The chuck of a wafer stage stands on this plate, which rolls forward for loading. Coordinates run from the chuck's centre, x right and y to the rear, in mm.

Underneath, all with M4 threads:
- a 60 wide beam along the middle, reaching past the plate's rear: (±22, ±70)
- two rails, 7 wide: x = ±69, y = −70, 0, 70
- a stop dog: (58.5, 53) and (58.5, 69), with a 3 mm dowel at (58.5, 61)

Above, three levelling posts of 7 mm diameter stand on a 240 circle, one at the rear. They are pulled upward by springs and may each carry 190 N down. Fittings under the chuck come down to 7.5 above the beam's top. A latch blocks everything forward of y = −94. The place is a clean room at 15 to 30 °C. Build rate: 150 a year.

Everything above passes close, so nothing may stand proud of the top except the posts. The plate is 6.5 mm thick, which leaves 1 mm of air to the fittings. All twelve M4 heads sink 4.2 mm, with 2.3 mm of metal under them.

The posts come in from below. Each presses into a 7 mm hole, and its head sits in a recess 9.5 mm wide and 2 mm deep, so the springs pull it tight. The rear recess also keeps the head off the beam.

The front posts stand 35 mm outside the rails. There, 190 N x 35 mm over 40 mm of width bends the plate with about 24 MPa, little for 6061-T6.

I mill it from plate, faced on both sides. It is 224 mm wide, ends at y = −94 in front, and narrows behind to a tongue that reaches y = 126 for the rear post. Only 2.5 mm of metal remains outside that post's hole, and 1.25 mm outside its recess, the plate's weakest spot. The dowel hole is 2.98 mm for a press fit.

The part in OpenSCAD (millimetres):

```openscad
// Carriage plate.

$fn = 96;

EPS = 0.01;
RELIEF = 0.5;
DOWEL_TIGHT = 2.98;
SIDE_RAIL_X = 69;
SIDE_RAIL_SCREWS = [-70, 0, 70];
FRONT_Y = -94;
BEAM_SCREWS = [for (x = [-22, 22], y = [-70, 70]) [x, y]];
HOME_DOG_SCREWS = [[58.5, 53], [58.5, 69]];
HOME_DOG_DOWELS = [[58.5, 61]];
PLATE_T = 6.5;
CARRIAGE_SIDE = [[112, FRONT_Y, 20], [112, 8, 8], [101.5, 22, 8], [101.5, 97, 12], [60, 97, 8], [34, 126, 6]];
LEVEL_CIRCLE = 240;
LEVEL_POST_D = 7;
LEVEL_HEAD_D = 9;
LEVEL_HEAD_T = 2;
M4_CLEARANCE = 4.5;
M4_COUNTERBORE = 8;
M4_SINK = 4.2;

function ring(d, n, start = 0) =
    [for (i = [0 : n - 1]) d / 2 * [cos(start + 360 * i / n), sin(start + 360 * i / n)]];

function both_sides(half) =
    concat(half, [for (i = [len(half) - 1 : -1 : 0]) [-half[i][0], half[i][1], half[i][2]]]);

function unit(v) = v / norm(v);

// Arc of radius r that rounds the corner q between its neighbours p and s.
function corner_arc(p, q, s, r) =
    let (
        a = unit(p - q),
        b = unit(s - q),
        half = acos(a * b) / 2,
        centre = q + unit(a + b) * r / sin(half),
        first = q + a * r / tan(half) - centre,
        start = atan2(first[1], first[0]),
        side = a[0] * b[1] - a[1] * b[0] < 0 ? 1 : -1,
        sweep = side * (180 - 2 * half),
        n = ceil($fn * abs(sweep) / 360)
    )
    [for (i = [0 : n]) centre + r * [cos(start + sweep * i / n), sin(start + sweep * i / n)]];

// A sketch through corners [u, v, radius].
module outline(corners) {
    n = len(corners);
    xy = [for (c = corners) [c[0], c[1]]];
    polygon([
        for (i = [0 : n - 1])
            each corner_arc(xy[(i + n - 1) % n], xy[i], xy[(i + 1) % n], corners[i][2])
    ]);
}

module drill(places, d, bottom, top) {
    for (p = places)
        translate([p[0], p[1], bottom])
            cylinder(d = d, h = top - bottom);
}

// M4 clearance holes, counterbored from the top by sink.
module clear_m4(places, sink) {
    drill(places, M4_CLEARANCE, -EPS, PLATE_T + EPS);
    drill(places, M4_COUNTERBORE, PLATE_T - sink, PLATE_T + EPS);
}

LEVEL_POINTS = ring(LEVEL_CIRCLE, 3, 90);
CARRIAGE_SCREWS = concat(
    BEAM_SCREWS,
    HOME_DOG_SCREWS,
    [for (s = [-1, 1], y = SIDE_RAIL_SCREWS) [s * SIDE_RAIL_X, y]]
);

module plate() {
    difference() {
        linear_extrude(PLATE_T)
            outline(both_sides(CARRIAGE_SIDE));
        clear_m4(CARRIAGE_SCREWS, M4_SINK);
        drill(HOME_DOG_DOWELS, DOWEL_TIGHT, -EPS, PLATE_T + EPS);
        drill(LEVEL_POINTS, LEVEL_POST_D, -EPS, PLATE_T + EPS);
        drill(LEVEL_POINTS, LEVEL_HEAD_D + RELIEF, -EPS, LEVEL_HEAD_T);
    }
}

plate();
```
